- Carries a small wiper blade over a camera window and presses it on the glass.
- Datum: the wiper shaft's axis, and the underside of its hub.
- Hub: top face 12 mm up, ending 20 mm from the axis, with M3 threads at 8 and 15 mm.
- Blade: a rocking saddle, top face 4 mm up, 10 mm long, M3 thread at 64 mm. The rubber is 72 mm long and lies below.
- Pressure wanted: about 1.5 N at the saddle.
- It sweeps 56° and back, outdoors, in rain and dust.
- 150 a year.

A stiff arm would need a hinge and a separate spring. A leaf of spring steel does both jobs in one piece, so I cut it from 301 stainless strip, 0.4 mm thick and 10 mm wide.

The glass pushes the leaf up off the hub, so it bends from the edge of the outer screw's button head, 18 mm from the axis. From there to the saddle's screw it spans 46 mm. Pressing with 1.5 N bends it by 1.5 × 46³ / (3 × 190,000 × 0.053) = 4.8 mm. So the shop bends it about 6.7° further down than it sits, at the crank's start, 41 mm from the saddle's screw, and fitting it sets the pressure. The bending stress at the screw's head is 69 / 0.267 = 258 MPa, low for spring strip.

The arm drops 8 mm from hub to saddle. The crank starts 3 mm past the hub and ends at 45 mm, before the saddle, so both ends lie flat under their screws. Two 3.4 mm holes at the hub stop it from turning, and one holds the blade.

CAD program (FreeCAD, mm):

```python
"""Wiper arm. A leaf spring, cranked down from the hub to the blade's saddle."""

import math

import FreeCAD as App
import Part
from FreeCAD import Vector

CLEAR = {3: 3.4, 4: 4.5, 5: 5.5, 6: 6.6}


def grid(xs, ys):
    return [(x, y) for x in xs for y in ys]


WIPER_T = 12
BLADE_X, SADDLE, LEAF_T, LEAF_W, LEAF_SCREWS = 64, 4, 0.4, 10, grid((8, 15), (0,))


def outline(corners):
    """A polygon; a corner with a third number is rounded to that radius."""
    points = [Vector(c[0], 0, c[1]) for c in corners]
    bends = []
    for i, (corner, point) in enumerate(zip(corners, points)):
        start, middle, end = point, None, point
        if len(corner) > 2:
            radius = corner[2]
            back = (points[i - 1] - point).normalize()
            ahead = (points[(i + 1) % len(points)] - point).normalize()
            half = back.getAngle(ahead) / 2
            start = point + back * (radius / math.tan(half))
            middle = point + (back + ahead).normalize() * (radius / math.sin(half) - radius)
            end = point + ahead * (radius / math.tan(half))
        bends.append((start, middle, end))
    edges = []
    for (start, middle, end), following in zip(bends, bends[1:] + bends[:1]):
        if middle is not None:
            edges.append(Part.Arc(start, middle, end).toShape())
        edges.append(Part.LineSegment(end, following[0]).toShape())
    return Part.Face(Part.Wire(edges))


def holes(shape, top, spots, d, depth):
    """Holes into the face that lies at the height top."""
    return shape.cut([Part.makeCylinder(d / 2, depth, Vector(x, y, top - depth)) for x, y in spots])


def bent(middle, thick, radius):
    """The section of a strip that is folded along the corners of its middle line."""
    points, left, right = [Vector(x, y, 0) for x, y in middle], [], []
    ways = [(b - a).normalize() for a, b in zip(points, points[1:])]
    for point, come, go in zip(points, [ways[0], *ways], [*ways, ways[-1]]):
        side = Vector(-come.y - go.y, come.x + go.x, 0) * (thick / 2 / (1 + come.dot(go)))
        turn = come.cross(go).z
        for face, sign in ((left, 1), (right, -1)):
            corner = point + side * sign
            if abs(turn) > 1e-6:
                face.append((corner.x, corner.y, radius + thick * (turn * sign < 0)))
            else:
                face.append((corner.x, corner.y))
    return left + right[::-1]


high, low = WIPER_T + LEAF_T / 2, SADDLE + LEAF_T / 2
section = outline(bent([(4, high), (23, high), (45, low), (BLADE_X + 5, low)], LEAF_T, 2))
section.translate(Vector(0, -LEAF_W / 2, 0))
arm = section.extrude(Vector(0, LEAF_W, 0))
arm = holes(arm, WIPER_T + LEAF_T, [*LEAF_SCREWS, (BLADE_X, 0)], CLEAR[3], WIPER_T)

result = arm
Part.show(result)
```
